A loading robot's beam slides on top of a column. This piece joins the column to the beam's guide blocks. Datum: centre of the column joint, x along the travel.

- Below: a flat steel plate, 310 x 200 mm, with tapped M8 holes at x ±44 and ±132, y ±77. Two 8 mm dowels stand 10 mm proud at x ±88, y 77.
- Above: four guide blocks, 77 x 44 mm, centred at x ±115, y ±38. Each has four M5 threads, 36 mm apart in x and 32 mm in y. The row at y -38 needs a straight edge at y -16 to be pushed against.
- Also above: a nut post with a 62 x 50 mm foot, centred at x -86, y -102, with M6 threads at ±23 and ±12 mm.
- End faces at x ±155 meet 14 mm buffers at y -30, centred 4 mm below the blocks' seat.
- Loads: 2.2 kN on the worst block; 1.62 kN thrust, 88 mm above the post's foot.
- Oil and coolant mist. 120 a year.

Two patterns of screws must pass each other here: the column's from above, the blocks' and the post's from below. That sets the thickness. In 15 mm plate the M8 heads sink 8.5 mm and the M5 heads 8 mm, which leaves 6.5 and 7 mm under them, and no head stands proud.

I mill it from 6061 plate, as both faces and all holes are cut anyway, and anodise it against coolant. The length is 310 mm, so the ends meet the buffers. The front edge runs out to y -145, under the whole of the post's foot.

A land 12 mm wide and 2 mm high is left standing with its edge at y -16. The front row of blocks is pushed against it and takes its line from it; the other row follows its own rail. Two 8.02 mm reamed holes slip over the dowels, so the plate returns to its place after it has been off.

The part in CadQuery (millimetres):

```python
"""Saddle."""

import cadquery as cq

CLEARANCE = {3: 3.4, 4: 4.5, 5: 5.5, 6: 6.6, 8: 9}
COUNTERBORE = {3: 6.5, 4: 8, 5: 10, 6: 11, 8: 14}
SKIM, FACED = 2, 1  # milled after welding off a tube where rails or a drive lie, and off a plate that carries an axis
LAND = 2  # height of the datum edges that rails and guide blocks are pushed against
DOWEL_FIT = 0.02  # a dowel is so tight in one piece and so free in the other
TOP_PLATE = (310, 200, 15 - FACED)
SADDLE_Y, SADDLE_T = (-145, 100), 15

HG20_WIDTH, HG20_HOLES = 44, (36, 32)
BEAM = (120, 100, 8, 12)  # width, height, wall, corner
X_GAUGE = 38
X_BLOCK_X = 115
AXIS_H = 44
X_NUT = (-541 + 455, SKIM - BEAM[0] / 2 - AXIS_H)


def both(offset, about=0):
    return about - offset, about + offset


SADDLE_SCREWS = [(x, y) for x in (-132, -44, 44, 132) for y in both(77)]
X_BLOCK_SCREWS = [
    (x, y)
    for block_x in both(X_BLOCK_X)
    for block_y in both(X_GAUGE)
    for x in both(HG20_HOLES[0] / 2, block_x)
    for y in both(HG20_HOLES[1] / 2, block_y)
]
SADDLE_DOWELS = [(x, 77) for x in both(88)]

edge = HG20_WIDTH / 2 - X_GAUGE
plate = (
    cq.Workplane("XY", origin=(0, SADDLE_Y[0], 0))
    .box(TOP_PLATE[0], SADDLE_Y[1] - SADDLE_Y[0], SADDLE_T, centered=(True, False, False))
)
land = (
    cq.Workplane("XY", origin=(0, edge, 0))
    .box(TOP_PLATE[0], 12, SADDLE_T + LAND, centered=(True, False, False))
)
plate = plate.union(land)

# saddle screws, sunk from above, and dowels
top = cq.Workplane("XY", origin=(0, 0, SADDLE_T))
plate = (
    plate.copyWorkplane(top)
    .pushPoints(SADDLE_SCREWS)
    .cboreHole(CLEARANCE[8], COUNTERBORE[8], 8.5)
    .copyWorkplane(top)
    .pushPoints(SADDLE_DOWELS)
    .hole(8 + DOWEL_FIT)
)

# guide block and nut post screws, sunk from below
plate = (
    plate.faces("<Z").workplane(origin=(0, 0, 0))
    .pushPoints(X_BLOCK_SCREWS)
    .cboreHole(CLEARANCE[5], COUNTERBORE[5], SADDLE_T - 7)
    .faces("<Z").workplane(origin=(*X_NUT, 0))
    .rarray(2 * 23, 2 * 12, 2, 2)
    .cboreHole(CLEARANCE[6], COUNTERBORE[6], 6.5)
)

result = plate
```
